The front of a winding machine's cradle is a 20 mm steel plate with openings. A cover is wanted for the plate's left and right flanks, preferably one design for both.

Heights are from the floor, widths from the machine's centreline:

- Opening to close: 1,095 to 1,455 wide, 780 to 1,340 high.
- The flank to be covered runs from 700 to 2,300 high. Its outer edge is upright at 1,535 up to a height of 1,355, then leans inward by 19°.
- Inward, a middle cover ends at 1,019.5. A round seat of radius 1,025, centred 2,360 high, must stay free.
- The plate may be drilled and tapped anywhere outside the opening.
- A beam turns past, 45 in front of the plate.
- One fitter should be able to lift the cover off for service.

No load but its own weight. 20 a year.

A flat sheet is enough, since the cover bears only itself. It is laser-cut from 3 mm S235, follows the flank's outline and has no folds. So it can be turned over to serve the other side, and one cutting program makes both.

Its inner edge lies at 1,020, half a millimetre from the middle cover. Near the top, the seat's radius of 1,025 trims that edge by about 3.

At 3 mm the sheet weighs about 16 kg (0.67 m² × 23.6 kg/m²), which one fitter can lift. Twice the thickness would make it 32.

Twenty-one holes of 9 take M8 screws, at most 180 apart along the bottom, the outer edge and the lower part of the inner edge. They hold the thin sheet flat round the opening. Sheet and screw heads together stand 3 + 8 = 11 proud of the plate, and the beam still passes with 34 to spare.

The model, in FreeCAD:

```python
"""Side cover."""

from math import radians, tan

import FreeCAD as App
import Part
from FreeCAD import Vector


def grid(us, vs):
    return [(u, v) for u in us for v in vs]


def row(count, pitch, middle=0):
    return [middle + (i - (count - 1) / 2) * pitch for i in range(count)]


def about(size, middle=0):
    return (middle - size / 2, middle + size / 2)


AXIS_Z = 2360  # spindle height
CRADLE_W = 3070
SHELF_Z, SHOULDER_Z, SHOULDER_LEAN = 700, 1355, 19
HORN_Z = 2300
HORN_Y = CRADLE_W / 2 - (HORN_Z - SHOULDER_Z) * tan(radians(SHOULDER_LEAN))
SEAT_R = 1025
COVER_T, COVER_SEAM = 3, 1020
SIDE_COVER_HOLES = (grid([1045], row(7, 152, 1270)) + grid((1045, 1195, 1345, 1495), [725]) + grid([1505], row(4, 152, 1042))
                    + [(1505 - rise * tan(radians(SHOULDER_LEAN)), SHOULDER_Z + rise) for rise in row(6, 170, 455)])


def boss(diameter, span, places):
    """Cylinders along an axis."""
    return [Part.makeCylinder(diameter / 2, span[1] - span[0], Vector(span[0], y, z), Vector(1, 0, 0))
            for y, z in places]


def prism(outline, span):
    """An outline extruded along an axis."""
    points = [Vector(span[0], y, z) for y, z in outline]
    face = Part.Face(Part.makePolygon(points + points[:1]))
    return face.extrude(Vector(span[1] - span[0], 0, 0))


def cradle_outline(bottom):
    return [(CRADLE_W / 2, bottom), (CRADLE_W / 2, SHOULDER_Z), (HORN_Y, HORN_Z)]


cover = prism(cradle_outline(SHELF_Z) + [(COVER_SEAM, HORN_Z), (COVER_SEAM, SHELF_Z)], about(COVER_T))
cover = cover.cut(boss(2 * SEAT_R, about(COVER_T), [(0, AXIS_Z)]))
cover = cover.cut(boss(9, about(COVER_T), SIDE_COVER_HOLES))

result = cover
Part.show(result)
```
